This arm carries one motor of a racing quadcopter. Datum: the aircraft's centre, x along the arm, y across, z up from the underside.

Four arms meet at the centre at right angles. Hub plates 8 mm apart grip the arm out to x = 39, with M3 screws at x = 5.1 and 29.0. The motor's axis is at x = 150: M3 screws on 16 to 19 mm circles, at 45° to the arm, a 32 mm bell, and a 5.6 mm screw head turning at its underside. A rubber clip, 13 x 6.5 mm, grips a slot at (150.6, −21.2), its length at −45°. Three 2.2 mm leads run along the top, under a light board on 2 mm wide foam strips at y = ±5, from x = 70 to 117.

The motor pulls up with 17 N and may move 0.5 mm. A crash puts 300 N there, without a permanent bend. 400 a year, as light as possible.

The 300 N crash load decides the material. I rout the arm from 8 mm plate, the hub's gap, in aluminium 7075-T6, 14 mm wide.

Three pockets from above, 8 mm wide over a 1 mm floor, save about 12 g. Their 3 mm side walls also carry the foam strips. The weakest section, at x = 64, has a modulus of 76 mm³ and yields at 490 × 76/86 = 430 N. Even pocketed throughout, the arm would give only 0.32 mm under 17 N.

The root is a right-angled point, 0.1 mm back from the planes between the arms. A slot open to the centre takes the inner screw, and a hole the outer; both are 3.1 mm wide, because play here grows at the motor.

Radial slots fit both motor circles round a 7.5 mm hole. The clip's slot is 12.7 x 6.2 mm, so it squeezes the rubber. A spur reaches 26.5 mm from the motor's axis, past the bell, to take knocks first.

The part in CadQuery (millimetres):

```python
"""Arm."""

import math
import cadquery as cq

M3_CLEAR = 3.2
MOTOR_R = 150                       # half the motor diagonal
ARM_W, ARM_T = 14, 8
ARM_HOLE = 3.1                      # close fit on the hub screws, which set the arm's angle
POCKET_W, POCKET_FLOOR, POCKET_R = 8, 1, 2.5
ARM_POCKETS = [(10, 21), (64, 113.5), (115.5, 135)]   # under the upper hub plate, the light board and the leads: they save weight where the arm bends least
ROOT_GAP = 0.1                      # each root flank stands back from the craft's middle planes
MOTOR_PCD, MOTOR_PCD_SMALL = 19, 16  # standard M3 motor patterns
SHAFT_HOLE = 7.5
ARM_TIP = [(-7, -17, 6), (0, -19, 3), (3.5, -21, 4), (25, -21, 2), (25, -8, 2), (13, -8, 3), (13, 4, 10), (7, 14, 8),
           (4.5, 26.5, 1.5), (0.5, 26.5, 1.5), (-3.5, 14, 8), (-12, 8, 10), (-18.5, -8.6, 30)]
CENTRE_PITCH = 7.2
BOLT_PITCH = 41
BRACE_Y = 91.5
CLIP_X = 121.5
CLIP_L = 13
CLIP_W = 6.5
SQUEEZE = 0.15                      # by which polyurethane is drawn into each face that it grips


def outline(corners):
    """A polygon through (x, y, radius), its corners rounded."""
    wire = cq.Wire.makePolygon([cq.Vector(x, y, 0) for x, y, _ in corners], close=True)
    for x, y, r in corners:
        if r:
            point = cq.Vector(x, y, 0)
            corner = min(wire.Vertices(), key=lambda v: (v.Center() - point).Length)
            wire = wire.fillet2D(r, [corner])
    return wire


def both_sides(half):
    """Corners of one side, and their mirror image across the x axis."""
    return half + [(x, -y, *r) for x, y, *r in reversed(half) if y]


def turned(corners, angle, shift=(0, 0)):
    c, s = math.cos(math.radians(angle)), math.sin(math.radians(angle))
    return [(shift[0] + x * c - y * s, shift[1] + x * s + y * c, *r) for x, y, *r in corners]


apex, half = ROOT_GAP * math.sqrt(2), ARM_W / 2
tip = turned(ARM_TIP, -45, (MOTOR_R, 0))
tip[0], tip[-1] = (tip[0][0], -half, tip[0][2]), (tip[-1][0], half, tip[-1][2])
notch, mouth = CENTRE_PITCH / math.sqrt(2), ARM_HOLE / 2
root = [(apex + half, half, 1), (apex + mouth, mouth, 0.4), (notch, mouth, 0)]

arm = (
    cq.Workplane("XY")
    .add(outline([*tip, *both_sides(root)]))
    .toPending()
    .extrude(ARM_T)
)
bolts = (
    cq.Workplane("XY")
    .pushPoints([(notch, 0), (BOLT_PITCH / math.sqrt(2), 0)])
    .circle(ARM_HOLE / 2)
    .extrude(ARM_T)
)
shaft = cq.Workplane("XY", origin=(MOTOR_R, 0, 0)).circle(SHAFT_HOLE / 2).extrude(ARM_T)
slots = (
    cq.Workplane("XY", origin=(MOTOR_R, 0, 0))
    .polarArray((MOTOR_PCD + MOTOR_PCD_SMALL) / 4, 45, 360, 4)
    .slot2D((MOTOR_PCD - MOTOR_PCD_SMALL) / 2 + M3_CLEAR, M3_CLEAR)
    .extrude(ARM_T)
)
clip = (
    cq.Workplane("XY")
    .box(CLIP_L - 2 * SQUEEZE, CLIP_W - 2 * SQUEEZE, ARM_T, centered=(True, True, False))
    .edges("|Z")
    .fillet(1.6)
    .translate((CLIP_X, BRACE_Y, 0))
    .rotate((0, 0, 0), (0, 0, 1), -45)
)
arm = arm.cut(bolts).cut(shaft).cut(slots).cut(clip)

for start, end in ARM_POCKETS:
    pocket = (
        cq.Workplane("XY", origin=(start, 0, POCKET_FLOOR))
        .box(end - start, POCKET_W, ARM_T, centered=(False, True, False))
        .edges("|Z")
        .fillet(POCKET_R)
    )
    arm = arm.cut(pocket)

result = arm
```
